Helium leaves the cooler at about 40 °C and goes to the oil separator at the rear. Please design the pipe between them.

Datum is the floor of the cooler's socket, with x to the right, y rearward and z up. This socket is 9.65 mm across and 8 mm deep. The separator's is 9.65 mm across and 10 mm deep, with its floor at (33.2, 668, −40). Both open to the left, and both units are bolted to the same base.

The cabinet's wall is at x = −59.5. A hot oil pipe, 9.53 mm across, runs about 18 mm below the datum from y = 72 to 238, then rises past this height at x = −24.

Pressure is 260 psig, and 26.4 bar at worst. The flow is 1.2 g/s. Fan and crank shake the base at 21.7 and 57.5 Hz. The inside must be clean and dry. One per machine, 300 a year.

Both sockets face left, so both ends of the pipe point right and slide home together. It is bent from annealed refrigeration tube, 9.53 x 0.8 mm, which has 0.1 mm of play in the sockets for brazing. At 26.4 bar the wall sees 2.64 × 7.93 / (2 × 0.8) = 13 MPa.

From the cooler it turns rearward at x = −44. There it has about 11 mm to the cabinet's wall and 10 mm to the rising oil pipe. At y = 478, well past that pipe, it bends by 13° and slants 18 mm inward and 40 mm down to the separator's height. A last bend of 85° leads into the socket.

All three bends have a radius of 20 mm, and straight tube is left outside both sockets. Neither end moves against the other, so there is no loop. I estimate the lowest mode above 70 Hz, clear of fan and crank; that is still to be tested.

CAD program (FreeCAD, mm):

```python
"""Cooled gas line."""

import math
import FreeCAD as App
import Part
from FreeCAD import Vector

SKIN_Z = 100  # lower edge of cover and panels
SHEET = 1.5
BASE_T = 2.5
BASE_Z = SKIN_Z + SHEET
DECK = BASE_Z + BASE_T
WINDOW_H = 322
SILL_Z = 140
AIR_Z = SILL_Z + WINDOW_H / 2
THREE_EIGHTHS = (9.53, 0.8, 20)
SOCKET = 10
RUN_X = -288
INNER_RUN_X = -270
KNEE_Y = 520
BELL_CONE = 1
PLATE_COLLAR = 1.5
TUBE_PITCH, ROW_PITCH, ROW_TUBES, COIL_ROWS = 36, 24, 8, 4
FIN_Y = 30
FIN_PITCH = 3.2
PACK_FINS = 30
PACKS = 5
FIN_D, PACK_L = COIL_ROWS * ROW_PITCH, PACK_FINS * FIN_PITCH
COIL_X, COIL_Y = PACKS * PACK_L / 2, FIN_Y + FIN_D / 2
TUBE_ROWS = [[((n - (COIL_ROWS - 1) / 2) * ROW_PITCH, (k - (ROW_TUBES - 1) / 2 + (-1) ** n / 4) * TUBE_PITCH) for k in range(ROW_TUBES)] for n in range(COIL_ROWS)]
GAS_ROW = TUBE_ROWS[0]
BELL_X = COIL_X + SHEET + PLATE_COLLAR + BELL_CONE  # floor of the brazing sockets
FOOT_H = 30
SEPARATOR = (-170, 710)
FOOT_TOP = DECK + FOOT_H
SEPARATOR_R = 50.8
SEPARATOR_INLET_Z = 10


def from_coil(tube, x=RUN_X):
    y, z = COIL_Y + tube[0], AIR_Z + tube[1]
    return [(-BELL_X, y, z), (x, y, z)]


def along_wall(tube, y):
    start, corner = from_coil(tube)
    return [start, corner, (RUN_X, y, corner[2])]


def from_left(end, x=RUN_X):
    return [(x, *end[1:]), end]


SEPARATOR_INLET = (SEPARATOR[0] - SEPARATOR_R + SOCKET, SEPARATOR[1], FOOT_TOP + SEPARATOR_INLET_Z)
COOLED_GAS_ROUTE = along_wall(GAS_ROW[0], KNEE_Y) + from_left(SEPARATOR_INLET, INNER_RUN_X)


def straights(corners, radius):
    """Start, end and direction of each straight run, where bends of this radius round the corners."""
    spots = [Vector(*p) for p in corners]
    ways = [(b - a).normalize() for a, b in zip(spots, spots[1:])]
    cuts = [0, *(radius * math.tan(a.getAngle(b) / 2) for a, b in zip(ways, ways[1:])), 0]
    return [(a + way * start, b - way * end, way) for a, b, way, start, end in zip(spots, spots[1:], ways, cuts, cuts[1:])]


route = COOLED_GAS_ROUTE
size = THREE_EIGHTHS

d, wall, radius = size
runs = straights([Vector(*p) - Vector(*route[0]) for p in route], radius)

edges = [Part.makeLine(*runs[0][:2])]
for (_, before, way), (start, end, next_way) in zip(runs, runs[1:]):
    rise = radius * (1 - math.cos(way.getAngle(next_way) / 2))
    middle = (before + start) * 0.5 + (way - next_way).normalize() * rise
    edges.append(Part.Arc(before, middle, start).toShape())
    edges.append(Part.makeLine(start, end))
path = Part.Wire(edges)


def sweep_circle(r):
    profile = Part.Wire([Part.makeCircle(r, Vector(0, 0, 0), runs[0][2])])
    return path.makePipeShell([profile], True, False)


tube = sweep_circle(d / 2).cut(sweep_circle(d / 2 - wall))

result = tube
Part.show(result)
```
